- Mounts a 24 kg robot arm on a cabinet whose frame tubes don't lie under all of the arm's bolts.
- Datum: the arm's vertical axis; y toward the rear.
- Arm's base: 178 mm across, four 11 mm holes for M10 on a 156 mm circle at 45°, over an 11 mm thick floor. Two 6 mm locating pins are needed at radius 64 mm, at 45° and 225°.
- Cabinet: 10 mm aluminium deck over steel tubes. Four sleeves of 13 mm bore for M10 bolts pass through at (±80, −83) and (±80, 94).
- The surrounding fixture leaves an opening of 198 × 228 mm.
- Overturning and twisting moments up to 200 N m.
- The arm comes off for service while its mounting stays.
- One per cell, 40 cells a year.

Two bolt patterns have to meet in one flat piece: the arm's circle above and the frame's four sleeves below. A rectangular plate of 190 × 220 mm covers both and fits the opening with 4 mm all round.

The arm's M10 screws thread into the plate, so it is steel, and 12 mm thick: an M10 × 22 through the base's 11 mm floor then has 11 mm of thread, a little more than its diameter.

The frame's bolts are countersunk. They lie at least 115 mm from the axis, clear of the base, so plate and arm can be undone separately. At 200 N m across the 160 mm spacing, each of two bolts sees 625 N, which is little for M10.

The two pin holes are reamed to 5.98 mm, so the pins stay pressed in and the arm returns to the same place.

The outline is laser-cut from plate. All holes are drilled after that, then countersunk, tapped or reamed.

The model, in CadQuery:

```python
"""Arm adapter."""

import math
import cadquery as cq

CLEAR = {3: 3.4, 4: 4.5, 5: 5.5, 6: 6.6, 8: 9, 10: 11}
BASE_BOLT_R = 78
BASE_PIN_R = 64
LOCATING_PIN = (6, 16)
PIN_SEAT = LOCATING_PIN[0] - 0.02
CROSS_Y = (185, -130)
ARM_AT = (158, 268)
ADAPTER_SIZE = (190, 220, 12)
ADAPTER_BOLTS = [(x, y) for x in (-80, 80) for y in (CROSS_Y[0] - ARM_AT[1], 94)]


def polar(r, angles):
    return [(r * math.cos(math.radians(a)), r * math.sin(math.radians(a))) for a in angles]


def sunk_hole(points, d):
    """A through hole for an ISO 10642 head at each location."""
    return points.cskHole(CLEAR[d], 2 * 1.12 * d, 90)


BASE_PINS = polar(BASE_PIN_R, (45, 225))


def make_arm_adapter():
    plate = (
        cq.Workplane("XY")
        .box(*ADAPTER_SIZE, centered=(True, True, False))
        .edges("|Z")
        .fillet(10)
        .faces(">Z")
        .workplane(origin=(0, 0, ADAPTER_SIZE[2]))
    )
    plate = sunk_hole(plate.pushPoints(ADAPTER_BOLTS), 10)
    return (
        plate.polarArray(BASE_BOLT_R, 45, 360, 4)
        .hole(10)
        .pushPoints(BASE_PINS)
        .hole(PIN_SEAT)
    )


result = make_arm_adapter()
```
